- Holds a centrifuge's lid shut until a button is pressed, and lets the lid click shut by itself.
- Datum: its rocking axis; up and forward positive, mm.
- Bearings: two slots 2.5 high at x ±13.6, each 2.6 wide, closed in front by a circuit board 1.3 forward.
- A frame stands 3.4 behind the axis.
- Button: pushes at 38 up, 7.3 forward, and travels 2 back.
- Coil spring Ø5, inside Ø4, centred at 38.5 up; it stands on the frame, 8.9 long, and gives 3 N.
- Lid's sill: rear face 4.7 forward, top 56.1 up. It pulls upward with about 2 N. The pocket over it is 10.2 wide and reaches 60.5 up and 6.6 forward; above 57.1 up its front slopes back, to 4.7 forward at the top.
- Housing: just below the sill the hook rises through a slot 10 wide, from 0.6 behind the axis to 6.8 forward.
- Two snap legs and a flat cable pass through at 13 up, within 7 above and below and 5.5 to each side.
- No lubrication; 10,000 a year.

The piece slides on four neighbours without grease, so it is moulded in acetal. It is a lever, 24 mm wide and 2.2 mm thick, with a 2.3 mm axle across its foot that drops into the slots from the front.

The hook sits 56.4 mm up and the button pushes at 38 mm, so 2 mm of button becomes 3 mm at the hook. The barb overlaps the sill by 1.6 mm, so it lets go after about 1.1 mm of stroke. Its top slopes at 28 degrees from upright, and a closing sill wedges it back against the spring.

A cup with 1.2 mm walls holds the spring, with a short stem inside the coil. The cup's front is rounded, so the contact with the button rolls as the lever tilts. A window of 13 x 22 mm lets the snap legs and cable pass. The halves part at the lever's back and step up to the axle's middle and, above the cup, to the hook's back, with no slides.

The part in build123d (millimetres):

```python
"""Latch."""

import math
from functools import cache
from build123d import *

CATCH_Y = -82.4
CATCH_Z = 73.6
BUTTON_Y = -85
PIVOT_Y, PIVOT_Z, AXLE_D, AXLE_L, LEVER_W, LEVER_T, LEVER_WINDOW = -77.7, 17.5, 2.3, 30, 24, 2.2, (13, 22)
LATCH_Z, LATCH_W, LATCH_H, LATCH_WALL, LATCH_FLOOR, LATCH_STEM = 56, 12, 8.4, 1.2, 1.8, 3.4  # cup round the spring
HOOK_W = 9
HOOK_T = 2
HOOK_TOP = 77.6
HOOK_RAMP = 28
BARB = 1.6
BARB_PLAY = 0.3
KNOB_Z = 30.5


def tan(degrees):
    return math.tan(math.radians(degrees))


def turned(*corners):
    """A solid of revolution about z through (radius, z) corners; a third number rounds that corner."""
    with BuildPart() as solid:
        with BuildSketch(Plane.XZ) as profile:
            Polygon(*[c[:2] for c in corners], align=None)
            for r, z, radius in (c for c in corners if len(c) == 3):
                fillet(profile.vertices().sort_by_distance((r, z))[0], radius)
        revolve(axis=Axis.Z)
    return solid.part


def post(d, z0, z1, draft=0.5):
    """A round post or core pin, d across at z0, that narrows toward z1."""
    r = d / 2
    return turned((0, z0), (r, z0), (r - abs(z1 - z0) * tan(draft), z1), (0, z1))


def rib(w, t, z0, z1, draft=0.5):
    """A rectangular rib, w by t at z0, that narrows toward z1."""
    less = 2 * abs(z1 - z0) * tan(draft)
    return Solid.make_loft([Wire.make_rect(w, t, Plane.XY.offset(z0)), Wire.make_rect(w - less, t - less, Plane.XY.offset(z1))], ruled=True)


@cache
def make_latch():
    """A lever that rocks on an axle at its foot; the button pushes on the rounded cup.

    The origin is the middle of the rocking axis; y points up and z forward. Constants that end in _Y and _Z
    are places in the whole centrifuge, where y points to the rear and z up.
    """
    cup, sill, top = (z - PIVOT_Z for z in (LATCH_Z, CATCH_Z + BARB_PLAY, HOOK_TOP))
    back, nose, blade, tip = -LEVER_T / 2, PIVOT_Y - BUTTON_Y, PIVOT_Y - CATCH_Y - 0.3, PIVOT_Y - CATCH_Y + BARB
    with BuildPart() as latch:
        with Locations((0, cup)):
            add(rib(LATCH_W, LATCH_H, back, nose + 1))
        with Locations((0, cup, nose - LATCH_W)):
            Cylinder(LATCH_W, LEVER_W, rotation=(0, 90, 0), mode=Mode.INTERSECT)
        with BuildSketch(Plane.XY.offset(back)):
            Polygon((0, 0), (LEVER_W / 2, 0), (LEVER_W / 2, cup - 12), (LATCH_W / 2 - 1, cup - 3), (0, cup - 3), align=None)
            mirror(about=Plane.YZ)
            with Locations((0, KNOB_Z - PIVOT_Z + 0.5)):  # for the display's snap legs and flex
                RectangleRounded(*LEVER_WINDOW, 2, mode=Mode.SUBTRACT)
        extrude(amount=LEVER_T)
        Cylinder(AXLE_D / 2, AXLE_L, rotation=(0, 90, 0))
        with BuildSketch(Plane.YZ):
            Polygon((cup, blade - HOOK_T), (top, blade - HOOK_T), (top, tip - (top - sill - 0.3) * tan(HOOK_RAMP)), (sill + 0.3, tip), (sill, tip), (sill, blade), (cup, blade), align=None)
        extrude(amount=HOOK_W / 2, both=True)
        with Locations((0, cup)):
            add(rib(LATCH_W - 2 * LATCH_WALL, LATCH_H - 2 * LATCH_WALL, back, nose - LATCH_FLOOR), mode=Mode.SUBTRACT)
            add(post(LATCH_STEM, nose - LATCH_FLOOR, nose - LATCH_FLOOR - 3))
    return latch.part


result = make_latch()
```
